Dust and drips must stay out of the open top of an electrical cabinet that hangs under a transfer cart. The cabinet is 840 mm long and 300 mm deep. At each end a flat ear, level with its top edge, reaches 60 mm outward. From the cabinet's middle, the ears have 11 mm holes 450 mm along and 110 mm to each side. M10 bolts pass up through them into two hanger bars that cross the ears. Between the bars, a girder leaves about 20 mm of free height. The top is reached only while the cabinet is off the cart; daily access is through a door in front. It carries no load. The maker needs 60 a year.

Nobody opens this cover in service, so it needs no hinges or screws of its own. I let it run out over both ears, where the four bolts that hang the cabinet also clamp it against the hanger bars. That makes it 960 x 300 mm, with four 11 mm holes on 900 x 220 mm.

It stays flat. Folded edges would stiffen it, but the cabinet's walls carry it all round and it spans only 300 mm, so 2 mm DC01 sheet is stiff enough. A flat sheet also lies evenly between ear and bar, and can be bedded in sealant along the walls.

Laser cutting gives outline and holes in one go. The corners are rounded by 3 mm, and the sheet is powder-coated against the damp and dust.

The model, in FreeCAD:

```python
"""Cabinet lid."""

import FreeCAD as App
import Part
from FreeCAD import Vector

CABINET_L = 840
CABINET_D = 300
SHEET_T = 2
EAR_W = 60
EAR_PITCH = 220
EAR_Y = (CABINET_L + EAR_W) / 2
CLEARANCE = {3: 3.4, 4: 4.5, 5: 5.5, 6: 6.6, 8: 9, 10: 11, 12: 13.5, 16: 17.5}


def grid(pitch, at=(0, 0)):
    return [(at[0] + i * pitch[0] / 2, at[1] + j * pitch[1] / 2) for i, j in ((-1, -1), (1, -1), (1, 1), (-1, 1))]


length = CABINET_L + 2 * EAR_W
lid = Part.makeBox(CABINET_D, length, SHEET_T, Vector(-CABINET_D / 2, -length / 2, 0))
corners = [e for e in lid.Edges if abs(e.BoundBox.ZLength - SHEET_T) < 0.01]
lid = lid.makeFillet(3, corners)

holes = [
    Part.makeCylinder(CLEARANCE[10] / 2, SHEET_T + 2, Vector(x, y, -1))
    for x, y in grid((EAR_PITCH, 2 * EAR_Y))
]
lid = lid.cut(holes)

result = lid
Part.show(result)
```
